- Keeps weight plates on a post of an exercise bench. The user puts it on and takes it off with one hand, many times a session.
- The post is a plain round tube, 25.4 mm across, up to 25.55 mm with its coat.
- Plates have bores of 26 to 31 mm. Of 168 mm of free post, at least 120 mm must stay free for them.
- The post always points above the horizontal, so the plates' weight never bears on the part; it holds against jolts.
- Two plastic grips, 36 mm long, are pushed over its ends for the fingers and must not pull off.
- Sweaty hands, indoors.
- Three per bench: 60,000 a year.

One-handed use on a plain post suits a coil spring that grips by friction. Spring steel wire, 3 mm thick, is wound 985°, about 2.7 turns, and takes only 12 mm of the post. The coil is 31.3 mm across, and with its legs it stops even a 31 mm bore.

The free coil is wound 15° tighter than it sits on the post, which gives the grip. Its two legs, 66 mm long, cross, so squeezing them unwinds the coil. Another 21° widens the bore by about 0.6 mm and it slides. Those 36° take about 2.1 N m, or some 35 N at the fingers.

Each leg ends in a loop of 6 mm radius with a 20 mm return. It gives the plastic grip a flat core that can't turn, and the cut end bites into it as a barb. The wire is coiled, stress relieved, zinc plated and then baked, because plating can make spring steel brittle.

The part in CadQuery (millimetres):

```python
"""Collar."""

import cadquery as cq

INCH = 25.4
PIPE = INCH  # diameter of the post, for standard 1 inch plates
COLLAR_WIRE, COLLAR_PITCH, COLLAR_WRAP = 3, 3.2, 985
COLLAR_LEG, COLLAR_LOOP, COLLAR_RETURN = 66, 6, 20  # the loop inside each grip, whose cut end bites as a barb
COIL = (PIPE + COLLAR_WIRE) / 2 - 0.05  # as it sits on the post; squeezed 21 degrees, it slides off
Z = cq.Vector(0, 0, 1)
SIDES = (-1, 1)


def collar_ends():
    """The coil, and a plane at the root of each handle: x along the leg, y toward its loop."""
    coil = cq.Wire.makeHelix(COLLAR_PITCH, COLLAR_PITCH * COLLAR_WRAP / 360, COIL).Edges()[0]
    ends = []
    for root, s in zip((coil.startPoint(), coil.endPoint()), SIDES):
        radial = cq.Vector(root.x, root.y, 0)
        ends.append(cq.Plane(origin=root, xDir=Z.cross(radial) * s, normal=radial * -1))
    return coil, ends


def collar_path():
    coil, ends = collar_ends()
    edges = [coil]
    for end in ends:
        handle = (
            cq.Workplane(end)
            .moveTo(0, 0)
            .lineTo(COLLAR_LEG, 0)
            .threePointArc((COLLAR_LEG + COLLAR_LOOP, COLLAR_LOOP), (COLLAR_LEG, 2 * COLLAR_LOOP))
            .lineTo(COLLAR_LEG - COLLAR_RETURN, 2 * COLLAR_LOOP)
            .wire()
        )
        edges += handle.val().Edges()
    return cq.Wire.assembleEdges(edges)


path = cq.Workplane("XY").newObject([collar_path()])
d = COLLAR_WIRE

result = (
    cq.Workplane("XZ", origin=(COIL, COLLAR_RETURN - COLLAR_LEG, 2 * COLLAR_LOOP))
    .circle(d / 2)
    .sweep(path, transition="transformed")
)
```
